A microplate lies in a nest with 0.64 mm of play lengthwise and would rattle when shaken. Press it against the nest's front wall.

In mm; x from the plate's middle, y back from its rear end, z from the tray's top:
- Plate: it weighs up to 90 g and is shaken at 1.6 g. Its skirt lies at z -5 to -2.6, and it is lowered from above.
- Tray: M3 threads at (-14.8, 9.2) and (-22.7, 10.3). A slot behind the plate, 6.8 deep, runs from about x -31 to 7. It leans 8 degrees, nearest the plate at +x, and leaves 3.5 for bending.
- Force on the plate: 3 to 8 N. The hand must not have to guide the plate past an edge.
- Up to 70 C; water and ethanol from spills.
- Yearly: 900.

Shaking pulls the plate with 0.09 x 15.8 = 1.4 N, so the 3 N asked for leaves a margin. A leaf of 301 spring strip, 0.5 mm thick, gives it in the narrow slot. It is cut flat and folded at a 2 mm radius, four thicknesses, so that the hard strip does not crack.

A foot lies on the tray's top under two screws. From it an upright blade, 4.5 mm high, hangs into the slot and meets the skirt. It runs 16 mm from foot to tip, and the plate pushes the tip back 1 mm. For a plain leaf on a rigid foot that is 6.6 N and about 565 MPa, well within spring temper. The foot gives a little, so I expect nearer 4.5 N, to be tested.

At the tip a tab 8 mm wide rises above the tray and leans back 25 degrees. The plate slides down it and pushes the blade aside, with no guiding. At a friction of 0.2 that takes about 3 N downward, so the hand must press the plate home: its own weight is 0.9 N at most.

The part in FreeCAD (millimetres):

```python
"""Plate spring.

The origin lies on the tray's top, in the blade's front face, at (0.04, -0.44, 0) of the brief.
x runs along the blade, turned 8 degrees clockwise from the brief's x, seen from above.
"""

import math
import FreeCAD as App
import Part
from FreeCAD import Vector

STRIP_T, STRIP_R = 0.5, 2  # the strip's thickness and inner bend radius
LEAF_H = 4.5
LEAF_TIP = 4
LEAF_FREE = 12
LEAF_FOOT = 16
LEAF_FLARE = 25
LEAF_TAB = 6
LEAF_LEG = 9
LEAF_HOLES = [(-LEAF_FREE - x, 7.5) for x in (4, 12)]


def folded(x, angle, leg, width):
    """A tab of the given width from x on, bent by angle off the top of the strip, with a straight leg after the bend."""
    def on_bend(r, a):
        return Vector(x, STRIP_T + STRIP_R - r * math.cos(a), -STRIP_R + r * math.sin(a))

    along = Vector(0, math.sin(angle), math.cos(angle)) * leg
    outer = [on_bend(STRIP_R + STRIP_T, a) for a in (0, angle / 2, angle)]
    inner = [on_bend(STRIP_R, a) for a in (angle, angle / 2, 0)]
    section = Part.Wire([
        Part.Arc(*outer).toShape(),
        Part.makePolygon([outer[2], outer[2] + along, inner[0] + along, inner[0]]).Edges[0],
        Part.LineSegment(outer[2] + along, inner[0] + along).toShape(),
        Part.LineSegment(inner[0] + along, inner[0]).toShape(),
        Part.Arc(*inner).toShape(),
        Part.LineSegment(inner[2], outer[0]).toShape(),
    ])
    return Part.Face(section).extrude(Vector(width, 0, 0))


flare = math.radians(LEAF_FLARE)
length = LEAF_TIP + LEAF_FREE + LEAF_FOOT
spring = Part.makeBox(length, STRIP_T, LEAF_H, Vector(LEAF_TIP - length, 0, -STRIP_R - LEAF_H))
foot = folded(-LEAF_FREE - LEAF_FOOT, math.pi / 2, LEAF_LEG, LEAF_FOOT)
tip = folded(-LEAF_TIP, flare, LEAF_TAB, 2 * LEAF_TIP)
spring = spring.multiFuse([foot, tip]).removeSplitter()
for x, y in LEAF_HOLES:
    spring = spring.cut(Part.makeCylinder(1.6, 2, Vector(x, y, -1)))

result = spring
Part.show(result)
```
